Each of 10,000 brake magnets a year pulls a 113 mm armature across 0.6 mm against 265 N of springs. Measured from the pole face, and clockwise from the right seen from the armature, its body holds a coil bobbin (47.4 to 79 mm across, 20 long) with a 6.8 mm cable spout to the rear at 31 mm radius, 130°; three 9 mm springs, 18.3 mm long, at 47.5 mm radius, 30°, 150° and 270°; three M8x1 sleeves with M5 screws at 90°, 210° and 330° on that radius; and two M5 pull screws in 7 mm springs at 46 mm, 0° and 180°. A 35 mm shaft seal sits at 19.5 to 26.5 mm, an M4 cable-clip screw enters the rim at 138°, 18 mm back, and a lever bends round the rear edge onto two 6 mm side pins, 13 mm below the axis and 18 mm back.

The body is the coil's iron path, so it is made of ductile iron, which carries flux well and holds threads beside thin walls. It is sand cast with an open groove, then turned and drilled.

The groove runs from 47 to 80 mm across and is 21 mm deep, which leaves 1 mm over the bobbin for resin. Inside it, the pole ring down to the 35 mm bore has 773 mm². The 6 mm floor offers pi x 47 x 6 = 886 mm² where the flux enters it, so the floor does not choke the pull.

An outside of 114 mm makes the outer pole 17 mm wide, enough for all the springs and screws. The thinnest wall, beside the pull screws' 8 mm bores, is 2 mm. The spring pockets are 18 mm deep, which leaves 0.3 mm of each spring proud of the pole face.

The 35 mm bore also seats the shaft seal. A 4 mm chamfer at the rear edge makes room for the lever's bends.

The model, in build123d:

```python
"""Magnet body. The pole face is at z = 0 and the rear at z = 27; x points right and y down, as seen from the armature."""

from math import cos, radians, sin
from build123d import *

def polar(r, angle):
    return r * cos(radians(angle)), r * sin(radians(angle))


def ring_of(r, angles):
    return [polar(r, a) for a in angles]


PITCH = {4: 0.7, 5: 0.8, 6: 1, 8: 1.25, 12: 1.75}
TAP_DEPTH = {4: 9.5, 5: 11.5, 6: 11, 8: 15, 12: 28}
BRAKE_D = 114
BRAKE_BORE = 35
MAGNET_L = 27
COIL_ROOM = (47, 80, 21)
MAGNET_EDGE = 4
STUD_R = 47.5
POCKET = 18
STUDS, SPRINGS, PULLS = ring_of(STUD_R, (90, 210, 330)), ring_of(STUD_R, (30, 150, 270)), ring_of(46, (0, 180))
SLEEVE_THREAD = 14
SLEEVE_ROOM = (8.5, 2.5)
PIVOT = (13, 9)
PIN_D, PIN_DEPTH = 6, 15
PINS = [Location((s * (BRAKE_D / 2 - PIN_DEPTH), PIVOT[0], MAGNET_L - PIVOT[1]), (0, s * 90, 0)) for s in (1, -1)]
COIL_LEAD, LEAD_HOLE = polar(31, 130), 7
CLIP_ANGLE = 138
CABLE_CLIP = Rot(0, 0, CLIP_ANGLE) * Location((BRAKE_D / 2, 0, 18), (0, 90, 0))  # keeps the cable off fan, cowl and lever


def turned(profile, radius=0):
    """A body of revolution about z from corners (r, z) or (r, z, fillet); radius rounds all of them."""
    with BuildPart() as body:
        with BuildSketch(Plane.XZ) as section:
            Polygon(*[p[:2] for p in profile], align=None)
            for r, z, size, *_ in [(*p, radius) for p in profile]:
                if r and size:
                    fillet(section.vertices().sort_by_distance((r, z))[0], size)
        revolve(axis=Axis.Z)
    return body.part


def tube(inner, outer, length, z=0):
    return turned([(inner / 2, z), (outer / 2, z), (outer / 2, z + length), (inner / 2, z + length)])


def tapped(d):
    """A blind tapped hole down from z = 0, drilled two pitches deeper than its thread."""
    core, depth, end = round(d - PITCH[d] + 0.01, 1) / 2, TAP_DEPTH[d], TAP_DEPTH[d] + 2 * PITCH[d]
    return turned([(0, 0), (d / 2, 0), (d / 2, -depth), (core, -depth), (core, -end), (0, -end - 0.6 * core)])


with BuildPart() as magnet:
    add(tube(BRAKE_BORE, BRAKE_D, MAGNET_L))
    chamfer(magnet.edges().group_by(Axis.Z)[-1].sort_by(SortBy.RADIUS)[-1], MAGNET_EDGE)
    with Locations(*PINS):
        add(tube(0, PIN_D, PIN_DEPTH), mode=Mode.SUBTRACT)
    add([tube(*COIL_ROOM), Pos(*COIL_LEAD) * tube(0, LEAD_HOLE, MAGNET_L), CABLE_CLIP * tapped(4)], mode=Mode.SUBTRACT)
    for places, d, depth in ((SPRINGS, 10, POCKET), (PULLS, 8, POCKET), (STUDS, *SLEEVE_ROOM), (STUDS, 8, SLEEVE_THREAD), (STUDS, 7, POCKET), (STUDS + PULLS, 5.5, MAGNET_L)):  # M8x1 at the studs
        with Locations(*places):
            add(tube(0, d, depth), mode=Mode.SUBTRACT)

result = magnet.part
```
